This frame carries the whole left track of a 940 g tabletop crawler. Datum: x forward, y out from the centreline, z up from the table.

- Hull side at y 46. Windows 14.4 × 8.2 at x −45 and 34, sill at z 33; a ledge runs in to y 31 with an upright M3 thread at y 37.5.
- Wheels start at y 61.2, on 4 mm sleeves with M2 screws. Axes (x, z): (−55.5, 15.9), (−21, 15.9), (16.5, 15.9), (50, 15.9), (−29.5, 46.5).
- Sprocket at (−79, 43.5): two flanged bearings, 16 × 5. The belt wraps it at 11.9 radius.
- Idler carrier, 17 × 11, with an 8 mm boss. It slides 2 back and 2.5 forward of (82.5, 43), drawn by an M2.5 screw at y 50.
- Side plate posts, 8 mm, at (−57, 43) and (50, 43), screwed from behind.

A hand's push brings 55 N up through the wheels at x −37, y 70. We need 20 a year.

The frame fills the 15 mm between hull and wheels. At 20 a year I print it in PLA, as a tray open to the hull: 3 mm face, 1.5 mm rim, and a 9 mm boss behind each fixed axle. Sockets 4.1 wide and 2.5 deep take the sleeves' tips, with insert pockets in their floors.

Two tenons, 14 × 8, enter the hull's windows. The rear one takes about 50 N. The window leaves 0.2 mm of play above it, so its screw holds it down, at a 32.5 mm lever, and the 3.4 mm hole leaves 10.6 × 8² / 6 = 113 mm³: 1,625 / 113 = 14 MPa, if the hull's side props none of it. That pulls on the layer bonds, because the outer face lies on the bed to stand the sockets upright, but it is low enough: in PLA they hold about 25 MPa.

The bearing seat is reamed to 15.97 for a press fit. Its 21 mm head leaves a 2.5 mm wall and stays 1.4 mm inside the belt. The carrier slides in an 11.4 mm way in the nose, whose rounded outline follows the idler's wrap and so keeps inside the belt at every setting.

The model, in CadQuery:

```python
"""Left track frame."""

import cadquery as cq

PLAY = 0.2  # each side of a piece that slides in
LEAD = 0.4  # lead-in chamfer
INSERT_L = 4
BOSS_D = 9
M3_CLEAR = 3.4
BELT_T = 1.5
BITE = 0.1
LUG_H = 2
WHEEL_D = 25
ROAD_XS, ROAD_Z = (-55.5, -21, 16.5, 50), LUG_H + BELT_T + WHEEL_D / 2 - BITE
RUN_Z = 55.5  # tops of the upper wheels
SPROCKET_D = 24
ROLLER_D = 18
SPROCKET = (-79, RUN_Z - SPROCKET_D / 2)
IDLER = (82.5, RUN_Z - WHEEL_D / 2)
ROLLER = (-29.5, RUN_Z - ROLLER_D / 2)
FIXED_AXLES = [*[(x, ROAD_Z) for x in ROAD_XS], ROLLER]
SLEEVE_D = 4
SLEEVE_PILOT = 2.5
FRAME_Y, FRAME_T, FRAME_RIM, FRAME_MARGIN = 61, 3, 1.5, 5
FRAME_HEAD_D = 21  # round the bearings
FRAME_WINDOWS, FRAME_WINDOW = [(-2, 39)], (48, 16)
TENON_XS, TENON_W, TENON_Z, TENON_H, TENON_Y = (-45, 34), 14, 33, 8, 31
TENON_SCREW_Y = 37.5
PLATE_POSTS, POST_D, POST_SEAT = [(-57, 43), (50, 43)], 8, 1
TAKE_UP = (-2, 2.5)  # the belt's path gets 3.5 shorter or 4.5 longer
CARRIER_X, CARRIER_H, CARRIER_BOSS_D, NOSE_WALL = (-13, 4), 11, 8, 2
JACK_X, JACK_Y, JACK_CLEAR = 92, 50, 2.9  # the seat of its head
SLIP = 0.1
SEAT_D = 15.97
SEAT_L = 10.5
HULL_Y = 46


def pocket(places, d, depth):
    """Holes with a lead-in, sunk along -z of each place."""
    hole = (
        cq.Workplane("XZ")
        .polyline([(0, 0), (d / 2 + LEAD, 0), (d / 2, -LEAD), (d / 2, -depth), (0, -depth)])
        .close()
        .revolve(360, (0, 0, 0), (0, 1, 0))
        .val()
    )
    return places.eachpoint(lambda loc: hole.moved(loc), True)


def make_right_track_frame():
    back = cq.Workplane("XZ", origin=(0, -HULL_Y, 0))
    face = cq.Workplane("XZ", origin=(0, -FRAME_Y, 0))
    depth = FRAME_Y - HULL_Y
    top, bottom = ROLLER[1] + FRAME_MARGIN, ROAD_Z - FRAME_MARGIN
    slack, taut = (IDLER[0] + shift for shift in TAKE_UP)
    way_x, way_h = (slack + CARRIER_X[0] - 1, taut + CARRIER_X[1]), CARRIER_H + 2 * PLAY
    outline = [
        (SPROCKET[0], top),
        (SPROCKET[0], SPROCKET[1] - FRAME_MARGIN),
        (ROAD_XS[0] - FRAME_MARGIN / 2, bottom),
        (ROAD_XS[-1] + FRAME_MARGIN / 2, bottom),
        (IDLER[0] + FRAME_MARGIN, IDLER[1] - FRAME_MARGIN / 2),
        (IDLER[0] + FRAME_MARGIN, top),
    ]
    frame = back.polyline(outline).close().extrude(depth).edges("|Y").fillet(FRAME_MARGIN - 1)
    hollow = (
        back.polyline(outline)
        .close()
        .offset2D(-FRAME_RIM)
        .extrude(depth - FRAME_T)
        .edges("|Y")
        .fillet(FRAME_MARGIN - 1 - FRAME_RIM)
    )
    # the nose stays inside the belt at every setting
    nose = (
        back.moveTo((way_x[0] - NOSE_WALL + JACK_X) / 2, IDLER[1])
        .rect(JACK_X - way_x[0] + NOSE_WALL, way_h + 2 * NOSE_WALL)
        .extrude(depth)
        .intersect(
            back.moveTo(way_x[0], IDLER[1])
            .slot2D(2 * (slack - way_x[0]) + WHEEL_D - 1, WHEEL_D - 1)
            .extrude(depth)
        )
    )
    tenons = (
        cq.Workplane("XZ", origin=(0, -TENON_Y, 0))
        .pushPoints([(x, TENON_Z + TENON_H / 2) for x in TENON_XS])
        .rect(TENON_W, TENON_H)
        .extrude(FRAME_Y - TENON_Y)
    )
    frame = (
        frame.cut(hollow)
        .union(nose)
        .union(back.pushPoints(FIXED_AXLES).circle(BOSS_D / 2).extrude(depth))
        .union(back.pushPoints([SPROCKET]).circle(FRAME_HEAD_D / 2).extrude(depth))
        .union(tenons)
        .faces(">Y")
        .edges()
        .chamfer(2 * LEAD)
    )
    frame = frame.cut(face.pushPoints(FRAME_WINDOWS).slot2D(*FRAME_WINDOW).extrude(-FRAME_T))
    frame = frame.cut(
        cq.Workplane("XY", origin=(0, 0, TENON_Z))
        .pushPoints([(x, -TENON_SCREW_Y) for x in TENON_XS])
        .circle(M3_CLEAR / 2)
        .extrude(TENON_H)
    )

    # The sleeve's socket, with the insert's pocket in its floor.
    axles = face.pushPoints(FIXED_AXLES)
    frame = frame.cut(pocket(axles, SLEEVE_D + SLIP, SLEEVE_PILOT))
    frame = frame.cut(axles.circle((2 + 1) / 2).extrude(-(SLEEVE_PILOT + INSERT_L + 1.2)))

    frame = frame.cut(
        back.moveTo(sum(way_x) / 2, IDLER[1])
        .rect(way_x[1] - way_x[0], way_h)
        .extrude(depth - FRAME_T)
    )
    frame = frame.cut(
        cq.Workplane("YZ", origin=(JACK_X, -JACK_Y, IDLER[1]))
        .circle(JACK_CLEAR / 2)
        .extrude(way_x[1] - JACK_X)
    )

    posts = face.pushPoints(PLATE_POSTS)
    frame = frame.cut(pocket(posts, POST_D + 2 * PLAY, POST_SEAT))
    frame = frame.cut(posts.circle(M3_CLEAR / 2).extrude(-FRAME_T))
    boss_d = CARRIER_BOSS_D + 2 * PLAY
    frame = frame.cut(
        face.moveTo((slack + taut) / 2, IDLER[1])
        .slot2D(taut - slack + boss_d, boss_d)
        .extrude(-FRAME_T)
    )

    frame = frame.cut(pocket(face.pushPoints([SPROCKET]), SEAT_D, SEAT_L))  # F688 bearings
    seat_end = (SPROCKET[0], SEAT_L - FRAME_Y, SPROCKET[1])
    # room for the inner flange and the clip
    frame = frame.cut(
        cq.Workplane("XZ", origin=seat_end).circle(FRAME_HEAD_D / 2).extrude(-depth)
    )
    inner = cq.Workplane("ZX", origin=seat_end).pushPoints([(0, 0)])
    return frame.cut(pocket(inner, SEAT_D, SEAT_L / 2))


result = make_right_track_frame().mirror("XZ")
```
